Design the part that keeps a robot's welded steel pedestal from racking sideways above its foot. It stands between two flanks, 9.53 mm thick and 349 mm wide at the foot, whose inner faces are 146.9 mm apart, on a foot plate, and reaches to the top plate 324 mm higher. When both arms brake together, up to 1.9 kN pushes the top sideways. Measured along the foot from its end, bolts to the press sit at 58 and 298 mm and need 40 mm on each side for a spanner. 600 pedestals a year have one each, in a dry, dusty hall.

Without a cross wall the two flanks would bend like leaf springs. At 349 mm wide, 9.53 mm thick and 324 mm high they give about 3,700 N/mm together, so 1.9 kN would sway the top by half a millimetre, and the arms above it by more.

A plain plate of 146.9 x 324 mm, welded in, takes the same force in shear: 1,900 / (146.9 x 9.53) = 1.4 MPa. Strength would allow thinner sheet, but 9.53 mm S235 is the flanks' own stock, so the rib can be nested in the same laser sheet and its seams with the flanks join equal thicknesses. It has no holes or bends. It fits between the two rows of bolts, clear of the spanner.

The model, in build123d:

```python
"""Foot rib, drawn flat: x runs from flank to flank, y up, with 0 at the top plate's underside and the foot plate at -324, and z along the foot, away from the end that the bolts are measured from."""

from build123d import *

PX = (1, 0, 0)
PY = (0, 1, 0)
PZ = (0, 0, 1)
PLATE = 9.53
FOOT_T, PEDESTAL_T = 18, 11  # both are faced after welding
PEDESTAL_W = 166
PEDESTAL_H = 353
RIBS = {"Foot rib": (420, FOOT_T), "Middle rib": (960, 164), "Tip rib": (1300, 234)}  # place, from a point 242 mm before the foot's end (the foot rib stands 178 mm along the foot); lower edge, above the foot's underside


def across(width, middle=0):
    return middle - width / 2, middle + width / 2


def outline(*corners):
    """A flat outline through corners (x, y) or (x, y, radius)."""
    with BuildSketch(mode=Mode.PRIVATE) as shape:
        Polygon(*[corner[:2] for corner in corners], align=None)
        for radius in sorted({corner[2] for corner in corners if corner[2:] and corner[2]}):
            places = [Vector(corner[:2]) for corner in corners if corner[2:] == (radius,)]
            fillet([v for v in shape.vertices() if any((Vector(v) - p).length < 1e-4 for p in places)], radius)
    return shape.sketch.face()


def window(xs, ys, radius=0):
    return outline((xs[0], ys[0], radius), (xs[1], ys[0], radius), (xs[1], ys[1], radius), (xs[0], ys[1], radius))


def prism(face, axis, span, mode=Mode.ADD):
    """Extrudes an outline in (y, z), (x, z) or (x, y) along the axis."""
    plane, way = {"x": (Plane.YZ, PX), "y": (Plane.XZ, PY), "z": (Plane.XY, PZ)}[axis]
    extrude(Pos(Vector(way) * span[0]) * (plane * face), span[1] - span[0], dir=way, mode=mode)


name = "Foot rib"

height, width = PEDESTAL_H - PEDESTAL_T - RIBS[name][1], PEDESTAL_W - 2 * PLATE
with BuildPart() as rib:
    prism(window(across(width), (-height, 0)), "z", (0, PLATE))

result = rib.part
```
